Lower plate of an eight-arm drone's hub; a second plate lies 30 mm above. Datum: hub centre, front is -y.

- Arm forks at 22.5° + 45° steps: M3 screws at radii 141 and 154, 12 either side, and at 151.5 on the centreline. A stop under each arm hooks over a straight edge 160 from the centre.
- M3 posts: radius 154 at 0, 45, 90, 135, 180, 225, 315°, and (±22, -154). Standoffs: radius 79 on both axes. Circuit board: (±41, ±41).
- Bolt spacers with 6 mm pilots: (±116 and ±144, ±12), (±83.5 and ±95.5, ±104.5).
- M3: fuse (0, -112), (25, -80); sensor (-12.5, -115 and -101); lead clamp (±20, -127).
- The fuse's 14 × 44 lid, centred at (12.5, -96), opens downward.
- Cables pass through on each arm's centreline; two 6.5 mm leads enter in front.
- Loads: 340 N outward per fork, 1.2 kN on a leg bolt in landing.
- Twenty a year.

The forks load this plate in its own plane, so it can be thin: 340 N on four M3 screws in 1.5 mm sheet is 19 MPa in bearing. The leg bolts decide the alloy. They pull locally with up to 1.2 kN and bend the sheet, so I take 7075.

The outline has sixteen sides, 320 mm across flats, which puts a straight edge square to every arm for its stop.

Five openings between the arms save weight and leave a rib at least 44 mm wide under each arm. An 18 × 26 mm cable window pierces each rib. In the narrowest, the 18 mm left beside it carries 340 / (18 × 1.5) = 13 MPa.

The main leads get a 32 × 16 mm slot in front, and the fuse lid an opening with 0.3 mm clearance all round. The lid's opening cuts into the rib of the arm at 292.5° and narrows it to 33 mm, still well over the 18 mm beside a cable window. Pilot holes are 6.2 mm.

Laser cutting suits this many holes at twenty a year. Outline and openings are chamfered by 0.3 mm on both faces, since hands and cables meet them.

The model, in build123d:

```python
"""Bottom plate."""

from functools import cache
from math import cos, radians, sin, tan
from build123d import *

PLATE, HUB_PLATE = 2, 1.5  # thickness of the walls outside the posts; of the hub's two plates
M3_CLEAR = 3.2
HUB_APOTHEM = 160
EDGE_BREAK = 0.3  # on both faces of the hub plates
POST = 8
POST_R = HUB_APOTHEM - PLATE - POST / 2
WALL_ANGLES = (0, 45, 90, 135, 180, 225, 315)
PANEL_SCREW_X = 22
BOTTOM_WINDOW_R = 112
WINDOW = (18, 26)
WINDOW_CORNER = 5
HUB_EYE, LEAD_SLOT_Y, LEAD_SLOT = 44, -145, (32, 16)
BAYS = {(45, 135, 225, 315): (72, 122), (90,): (88, 144)}  # between the arms: angles, and the radii between which the bottom plate is open
BAY_RIB = 44  # what stays of the plate under each arm
HATCH_SCREW_R = 79
ARM_ANGLES = [22.5 + 45 * k for k in range(8)]
FOLD_R = 171
FORK_SCREWS = [(x, y) for x in (-30, -17) for y in (-12, 12)]
STOP_SCREW_X = -19.5
SPACER_D = 8
SPACER_PILOT = (6, 1.3)
LEG_BOLTS = [(x, y) for x in (116, 144) for y in (-12, 12)]
HANGER_Y = 107
HANGER_T = 8
HANGER_WEB = 3
HANGER_FACE = HANGER_Y + HANGER_WEB / 2
HANGER_HOLES_X = (83.5, 95.5)
HANGER_BOLT_Y = HANGER_FACE - HANGER_T / 2
POWER_HOLE_XY = 41
MAIN_LEAD_X = 12.5
SENSOR_AT = (-MAIN_LEAD_X, -108)
SENSOR_SCREWS = [(0, -7), (0, 7)]
FUSE_LID = (14, 44)
FUSE_AT = (MAIN_LEAD_X, -96)
FUSE_SCREWS = [(-12.5, -16), (12.5, 16)]
SADDLE_Y = -127
SADDLE_SCREWS = [(-20, 0), (20, 0)]
CUT = Mode.SUBTRACT
SIDES = (-1, 1)


def turned(point, angle):
    a = radians(angle)
    return point[0] * cos(a) - point[1] * sin(a), point[0] * sin(a) + point[1] * cos(a)


def square(x, y=None):
    return [(i * x, j * (y or x)) for i in SIDES for j in SIDES]


def holes(d, points):
    with Locations(*points):
        Circle(d / 2, mode=CUT)


def outline(*corners, mode=Mode.ADD):
    """A polygon in a sketch; a corner (x, y, r) is rounded."""
    with BuildSketch() as shape:
        Polygon(*[c[:2] for c in corners], align=None)
        for x, y, r in (c for c in corners if len(c) == 3):
            fillet(shape.vertices().sort_by_distance((x, y, 0))[0], r)
    face = shape.sketch.face()
    add(face if face.normal_at().Z > 0 else -face, mode=mode)


def mirrored(corners):
    """Completes half an outline about the x axis."""
    return [*corners, *[(c[0], -c[1], *c[2:]) for c in reversed(corners)]]


def facets(apothem, count, turn=0, mode=Mode.ADD):
    RegularPolygon(apothem, count, major_radius=False, rotation=180 / count + turn, mode=mode)


FORK_HOLES = [turned((FOLD_R + x, y), a) for a in ARM_ANGLES for x, y in FORK_SCREWS]
POSTS = [(*turned((POST_R, 0), a), a) for a in WALL_ANGLES] + [(s * PANEL_SCREW_X, -POST_R, 270) for s in SIDES]
POST_HOLES = [p[:2] for p in POSTS]
LEG_HOLES = [(s * x, y) for s in SIDES for x, y in LEG_BOLTS]
HANGER_HOLES = [p for x in HANGER_HOLES_X for p in square(x, HANGER_BOLT_Y)]
STOP_HOLES = [turned((FOLD_R + STOP_SCREW_X, 0), a) for a in ARM_ANGLES]
HATCH_SCREWS = [turned((HATCH_SCREW_R, 0), 90 * k) for k in range(4)]
UNIT_HOLES = [(x + u, y + v) for (x, y), screws in ((FUSE_AT, FUSE_SCREWS), (SENSOR_AT, SENSOR_SCREWS)) for u, v in screws]
SADDLE_HOLES = [(x, SADDLE_Y + y) for x, y in SADDLE_SCREWS]


def hub_outline(window_r):
    facets(HUB_APOTHEM, 16)
    with PolarLocations(window_r, len(ARM_ANGLES), ARM_ANGLES[0]):
        RectangleRounded(*WINDOW, WINDOW_CORNER, mode=CUT)
    holes(M3_CLEAR, FORK_HOLES + POST_HOLES + HATCH_SCREWS)


def open_wires(face):
    """The outline and the openings of a hub plate, which hands and cables meet; its screw and spacer holes are covered."""
    return [wire for wire in face.wires() if wire.bounding_box().size.X > SPACER_D]


def break_edges(part):
    chamfer([edge for face in part.faces().filter_by(Plane.XY) for wire in open_wires(face) for edge in wire.edges()], EDGE_BREAK)


@cache
def make_bottom_plate():
    with BuildPart() as part:
        with BuildSketch():
            hub_outline(BOTTOM_WINDOW_R)
            holes(M3_CLEAR, STOP_HOLES + UNIT_HOLES + SADDLE_HOLES + square(POWER_HOLE_XY))
            holes(SPACER_PILOT[0] + 0.2, LEG_HOLES + HANGER_HOLES)
            Circle(HUB_EYE / 2, mode=CUT)
            for angles, radii in BAYS.items():
                half = [(r, r * tan(radians(ARM_ANGLES[0])) - BAY_RIB / 2 / cos(radians(ARM_ANGLES[0]))) for r in radii]
                for angle in angles:
                    outline(*[(*turned(corner, angle), WINDOW_CORNER) for corner in mirrored(half)], mode=CUT)
            with Locations((0, LEAD_SLOT_Y)):
                RectangleRounded(*LEAD_SLOT, WINDOW_CORNER, mode=CUT)
            with Locations(FUSE_AT):
                RectangleRounded(FUSE_LID[0] + 0.6, FUSE_LID[1] + 0.6, 2.5, mode=CUT)
        extrude(amount=HUB_PLATE)
        break_edges(part)
    return part.part


result = make_bottom_plate()
```
